This is the sloping rear wall of a welded steel stand that carries a robot arm. Service work inside the stand is done through it.

Datum: middle of its lower edge; u across, v up the slope.
- Its edges meet 6 mm steel plates at the sides, a 25 mm one at the top and a beam below, with corners at (±324, 0) and (±238, 599) mm. All four edges are welded.
- The arm's peak torque pulls or pushes it with 6.5 kN along the slope.
- A motor 108 mm square and both of a fitter's arms must pass: at least 370 mm wide and 450 mm high.
- A removable panel closes the opening, with M6 screws at (0, 28), (0, 576), (±224, 576), (±259, 326) and (±295, 82). Its edge runs from (±319, 14) to (±237, 592).
- The panel's foam seal needs a flat rim at least 25 mm wide.
- Outdoor use; 40 a year.

The opening should be as large as seal and strength allow. I cut a window that follows the plate's taper: 560 mm wide at the bottom, 416 mm at the top and 512 mm high, with 25 mm corners. Inside the panel's edge that leaves at least 30 mm for the foam.

The two side strips then carry the pull. At the middle screws each is about 37 mm wide less a 6 mm hole, so both together have 2 × 31 × 6 = 370 mm², and 6.5 kN gives about 18 MPa. Mild steel S235 of 6 mm, the same as the plates beside it, has plenty in hand and welds evenly with them.

The plate is flat, so one laser cut makes outline, window and pilot holes. The eight M6 holes are tapped straight through the 6 mm, which needs no nuts behind the wall. They are masked for powder coating, done after welding.

The model, in CadQuery:

```python
"""Rear plate."""

import math
import cadquery as cq

PEDESTAL_H = 900
SHELL_T = 6
BELT_Z = 375
BELT_X = 457
BELT_Y = 386
LOW_RING = ((BELT_X, BELT_Y), (519, 324), BELT_Z)
HIGH_RING = ((173, 288), (223, 238), PEDESTAL_H - 4)
HATCH_EDGE = [(280, 44), (208, 556)]
HATCH_R = 25
PANEL_SCREWS = [(0, 576), (0, 28), *[(u * way, v) for u, v in ((224, 576), (259, 326), (295, 82)) for way in (1, -1)]]
SCREW_D = 6


def mirrored(half):
    """A whole outline from its half at positive u."""
    return [*half, *[(-u, v) for u, v in reversed(half)]]


(low_x, low_y), low_z = LOW_RING[1:]
(high_x, high_y), high_z = HIGH_RING[1:]
slope = math.hypot(low_x - high_x, high_z - low_z)
thickness = SHELL_T

window = (
    cq.Workplane("XY")
    .polyline(mirrored(HATCH_EDGE))
    .close()
    .extrude(thickness)
    .edges("|Z")
    .fillet(HATCH_R)
)

plate = (
    cq.Workplane("XY")
    .polyline(mirrored([(low_y, 0), (high_y, slope)]))
    .close()
    .extrude(thickness)
    .cut(window)
)

result = (
    plate.copyWorkplane(cq.Workplane("XY", origin=(0, 0, thickness)))
    .pushPoints(PANEL_SCREWS)
    .hole(SCREW_D)
)
```
